- Carries a robot's shoulder motor beside the joint's axis and houses the spur pair between them, in oil.
- Datum: the shoulder axis, and the end face of the ductile iron column.
- Column: 82 mm bore, 21 mm deep; four M10 threads on a 116 mm circle, two of them 20° below the level of the axis and two 60° above it.
- Driven shaft on the axis: gear 65 mm across, 19 to 44 mm from the face; bearing 25 × 52 × 18; seal 25 × 40 × 7.
- Motor axis: 55 mm below. Motor: 190 mm square, rolled by 16°, 41 kg, 335 mm long; 180 mm pilot, four M12 on a 215 mm circle, shaft 62 mm long with a 28 mm wide pinion, 55 mm across, at its end. Its flange holds an O-ring of 183 mm bore, and its shaft is oil-tight.
- The arm turns round all this with a radius of 177 mm.
- Motor peak: 100 N m, or 4,000 N at the teeth.
- 400 a year.

The case must hold the 55 mm centre distance under 4,000 N of tooth force while a 41 kg motor hangs from it: 402 N × 0.25 m is about 100 N m at the column. I cast it in ductile iron, like the column, so that the 82 mm spigot keeps its fit as both warm up.

The motor's face is 80 mm from the column. Its 62 mm shaft then ends at 18 mm, and the pinion covers the whole gear.

A square plate 16 mm thick carries the motor on a narrower stem. The plate's corners reach 174 mm from the shoulder axis, 3 mm inside the turning arm. One core forms the gear room, and two overlapping bores of 68 and 60 mm clean it up round the gears.

The bearing sits partly inside the spigot, with the seal below it. The four column screws are sunk, and three of them end up under the motor, so the case goes on first. A filler on top and a drain below serve the oil. The two lower column screws stand inside the motor's O-ring, so oil can run down round them to the column's face. Bare metal faces would let it seep out there, and past the spigot into the column. I close that joint with anaerobic flange sealant, laid on the clean foot round the spigot and each screw hole just before the case goes on. The faces still meet metal to metal, so the case keeps its datum. Whenever it comes off, both faces are cleaned and sealed afresh.

The part in CadQuery (millimetres):

```python
"""Shoulder gear case. The origin is on the shoulder axis, in the column's end face; Z points away from the column, and Y down."""

import math
import cadquery as cq

DRAFT = math.tan(math.radians(1.5))
STOCK = 4  # machining allowance on castings
SLIP = 0.06  # comes off the diameter of every pilot and running shaft
LEAD = 1  # lead-in chamfer
DRILL_POINT = 1 / math.tan(math.radians(70))

MOTOR_SIDE, MOTOR_EAR, MOTOR_PILOT = 190, 26, 180
MOTOR_BOLT_RADIUS, MOTOR_BOLT_ANGLE = 107.5, 45
MAIN_MODULE = 2.5
MAIN_PINION = 20
A2_WHEEL = 24
A2_CENTRES = MAIN_MODULE * (MAIN_PINION + A2_WHEEL) / 2
GEAR_CASE_H = 80
GEAR_CASE_GRIP = 44
A2_MOTOR_ROLL, GEAR_CASE_PLATE, GEAR_CASE_PARTING = 16, 16, 68
GEAR_CASE_STEM = [(76, 22, 20), (30, 104, 16), (-30, 104, 16), (-76, 22, 20), (-44, -68, 16), (44, -68, 16)]
GEAR_CASE_ROOM = [(38, -37, 35), (31, 89, 31), (-31, 89, 31), (-38, -37, 35)]
GEAR_CASE_FLOOR, GEAR_CASE_SPIGOT = 15, (82, 20)
GEAR_CASE_PLUGS, GEAR_CASE_OIL_WAY = [(-67.4, -1), (103.4, 1)], 40  # filler and drain
BEARING_D, BEARING_WIDTH = 52, 18  # NUP2205
SEAL_D, SEAL_WIDTH = 40, 7  # DIN 3760
CLIP_D, CLIP_WIDTH, BEARING_SUNK = 55, 2.15, 5  # DIN 472: groove diameter and width; then how deep the bearing lies under the floor
GEAR_CASE_PASSAGE = 37


def polar(radius, angle):
    return radius * math.cos(math.radians(angle)), radius * math.sin(math.radians(angle))


GEAR_CASE_BOLTS = [polar(58, a) for a in (20, 160, 240, 300)]  # oil reaches the first two; flange sealant closes the foot round the screws and the spigot


def grid(width, height, *more):
    return [(u * width / 2, v * height / 2, *more) for u, v in ((1, 1), (-1, 1), (-1, -1), (1, -1))]


def tip_radius(module, teeth):
    return module * (teeth + 2) / 2


GEAR_CASE_LOBES = [(0, 2 * tip_radius(MAIN_MODULE, A2_WHEEL) + 3), (A2_CENTRES, 2 * tip_radius(MAIN_MODULE, MAIN_PINION) + 5)]


def rounded(corners, z, by=0):
    """A wire at height z round the corners (u, v, radius), smaller all round."""
    points = [cq.Vector(u, v, z) for u, v, _ in corners]
    arcs = []
    for k, (_, _, radius) in enumerate(corners):
        here = points[k]
        back, on = (points[k - 1] - here).normalized(), (points[(k + 1) % len(points)] - here).normalized()
        half = back.getAngle(on) / 2
        reach = radius / math.tan(half)
        inward = (back + on).normalized()
        centre = here + inward * (radius / math.sin(half))
        arc = (here + back * reach, centre - inward * radius, here + on * reach)
        arcs.append([centre + (point - centre) * (1 - by / radius) for point in arc])
    edges = []
    for arc, following in zip(arcs, arcs[1:] + arcs[:1]):
        edges += [cq.Edge.makeThreePointArc(*arc), cq.Edge.makeLine(arc[2], following[0])]
    return cq.Wire.assembleEdges(edges)


def drafted(corners, z0, z1, parting):
    """A cast pad that has its outline at the parting and leans in from there."""
    wires = [rounded(corners, z, abs(z - parting) * DRAFT) for z in (z0, parting, z1)]
    return cq.Workplane(obj=cq.Solid.makeLoft(wires, True))


def spun(outline):
    """An outline of (radius, height), revolved about Z."""
    return cq.Workplane("XZ").polyline(outline).close().revolve(360, (0, 0, 0), (0, 1, 0))


def at_motor_bolts(solid, z=0):
    """Copies of a round solid on the axes of the motor's screws."""
    return (
        cq.Workplane("XY", origin=(0, A2_CENTRES, z))
        .polarArray(MOTOR_BOLT_RADIUS, MOTOR_BOLT_ANGLE + A2_MOTOR_ROLL, 360, 4)
        .eachpoint(lambda loc: solid.val().moved(loc), True)
    )


# casting
under = GEAR_CASE_H - GEAR_CASE_PLATE
plate = (
    drafted(grid(MOTOR_SIDE, MOTOR_SIDE, MOTOR_EAR), under, GEAR_CASE_H, GEAR_CASE_PARTING)
    .rotate((0, 0, 0), (0, 0, 1), A2_MOTOR_ROLL)
    .translate((0, A2_CENTRES, 0))
)
boss = spun([(0, under - 18), (12, under - 18), (14, under + 1), (0, under + 1)]).faces("<Z").edges().fillet(3)
spigot, height = GEAR_CASE_SPIGOT
case = (
    drafted(GEAR_CASE_STEM, 0, GEAR_CASE_H, GEAR_CASE_PARTING)
    .union(plate)
    .union(at_motor_bolts(boss))
    .union(cq.Workplane("XY").circle((spigot - SLIP) / 2).extrude(-height))
)

# room for the gears
room_floor = GEAR_CASE_FLOOR + STOCK
case = case.cut(drafted(GEAR_CASE_ROOM, room_floor, GEAR_CASE_H + 40, room_floor + 40))
for y, d in GEAR_CASE_LOBES:
    case = case.cut(cq.Workplane("XY", origin=(0, y, GEAR_CASE_FLOOR)).circle(d / 2).extrude(GEAR_CASE_H - GEAR_CASE_FLOOR))

# motor pilot
r = MOTOR_PILOT / 2
pilot = spun([(0, -5), (r, -5), (r, -LEAD), (r + LEAD, 0), (0, 0)])
case = case.cut(pilot.translate((0, A2_CENTRES, GEAR_CASE_H)))

# shaft seal, passage, bearing and circlip groove
seal, passage, bearing, clip = SEAL_D / 2, GEAR_CASE_PASSAGE / 2, BEARING_D / 2, CLIP_D / 2
shoulder = GEAR_CASE_FLOOR - BEARING_SUNK - BEARING_WIDTH
groove = GEAR_CASE_FLOOR - BEARING_SUNK
case = case.cut(
    spun(
        [
            (0, -height),
            (seal + LEAD, -height),
            (seal, -height + LEAD),
            (seal, -height + SEAL_WIDTH),
            (passage, -height + SEAL_WIDTH),
            (passage, shoulder),
            (bearing, shoulder),
            (bearing, groove),
            (clip, groove),
            (clip, groove + CLIP_WIDTH),
            (bearing, groove + CLIP_WIDTH),
            (bearing, GEAR_CASE_FLOOR - LEAD),
            (bearing + LEAD, GEAR_CASE_FLOOR),
            (0, GEAR_CASE_FLOOR),
        ]
    )
)

# oil holes, M16x1.5
for y, way in GEAR_CASE_PLUGS:
    face = cq.Workplane(cq.Plane((0, y + 2 * way, 48), (1, 0, 0), (0, way, 0)))
    case = case.cut(face.circle(16 / 2).extrude(-(2 + 13)))
    case = case.cut(face.circle(14.5 / 2).extrude(-(2 + GEAR_CASE_OIL_WAY)))

# M10 clearance holes and their counterbores
case = case.cut(cq.Workplane("XY", origin=(0, 0, -1)).pushPoints(GEAR_CASE_BOLTS).circle(11 / 2).extrude(GEAR_CASE_GRIP + 2))
case = case.cut(cq.Workplane("XY", origin=(0, 0, GEAR_CASE_GRIP)).pushPoints(GEAR_CASE_BOLTS).circle(18 / 2).extrude(GEAR_CASE_H))

# M12 threads for the motor
r, core, thread, depth = 12 / 2, 10.2 / 2, 22.5, 26
tapped = spun([(0, 2), (r, 2), (r, -thread), (core, -thread), (core, -depth), (0, -depth - core * DRILL_POINT)])
case = case.cut(at_motor_bolts(tapped, GEAR_CASE_H))

result = case
```
